- Closes the outer face of a rover's wheel, so that sand and stones stay out of the nine openings in the rim's end wall.
- Datum: the shoulder on the wheel's hub where the cap seats, about 7.4 mm across. An M5 stud rises 8 mm from it, the first 1.5 mm as a neck of 3.8 mm diameter, and takes a lock nut 6.2 mm high.
- The tyre's flat side lies 4 mm inboard of the datum, from 69 to 86 mm diameter. The cap turns with the tyre but must not press on it.
- Four screw heads on a 16 mm circle reach to 1.35 mm below the datum.
- Load: the nut's clamping and small stones. It carries no weight.
- Outdoors, dry, in sand.
- 12 a year.

The cap has to reach from a small seat at the hub to a tyre face 4 mm further in, without touching it. A shallow cone does that in one piece. From a 14 mm flat it falls 3.3 mm to an 84 mm edge, which stops 0.7 mm short of the tyre and covers all the rim's openings. The cone also passes about 1 mm over the screw heads.

A spun edge varies by about 0.4 mm either way, so the gap is between 0.3 and 1.1 mm. A fall of 3.8 mm would leave only 0.2 mm, and some caps would press on the tyre. Even that gap would let in sand finer than 0.2 mm, and the wider one lets in coarser sand too, so a ring of self-adhesive polyester film, from 30 to 69 mm diameter, is stuck on the rim's end wall under the cap. It closes the nine openings, which reach from 37 to 67 mm diameter, and puts no pressure on the tyre. The cap keeps stones off the film. The film is a separate piece, so the model below shows only the cap.

It carries no load, so 0.61 mm 5052 sheet is enough, and the cone makes it stiffer than a flat disc. Twelve a year don't pay for a press tool, so it is spun over a simple former. The only hole is 5.5 mm, for the M5 stud. It has 0.85 mm of play all round the stud's neck, so the cap is centred by eye while the nut is tightened. One nut takes the cap off and opens the way to the rim screws.

The model, in build123d:

```python
"""Wheel cap. z = 0 is its seat on the hub's shoulder, and z points inboard, toward the tyre."""

import math
from functools import cache
from build123d import *

CLEAR = {2: 2.4, 3: 3.4, 4: 4.5, 5: 5.5}
CAP_R = 42
CAP_FLAT_R = 7
CAP_RISE = 3.3  # leaves 0.7 to the tyre, as a spun edge varies by 0.4 either way
CAP_T = 0.61


def half_section(*points):
    """The sketch of a turned piece, from (radius, z) points."""
    with BuildSketch(Plane.XZ) as section:
        with BuildLine():
            Polyline(*points, close=True)
        make_face()
    return section.sketch


@cache
def make_wheel_cap():
    slope = math.atan2(CAP_RISE, CAP_R - CAP_FLAT_R)
    with BuildPart() as cap:
        revolve(half_section((CLEAR[5] / 2, 0), (CAP_FLAT_R, 0), (CAP_R, CAP_RISE), (CAP_R + CAP_T * math.sin(slope), CAP_RISE - CAP_T * math.cos(slope)),
                             (CAP_FLAT_R + CAP_T * math.tan(slope / 2), -CAP_T), (CLEAR[5] / 2, -CAP_T)))
    return cap.part


result = make_wheel_cap()
```
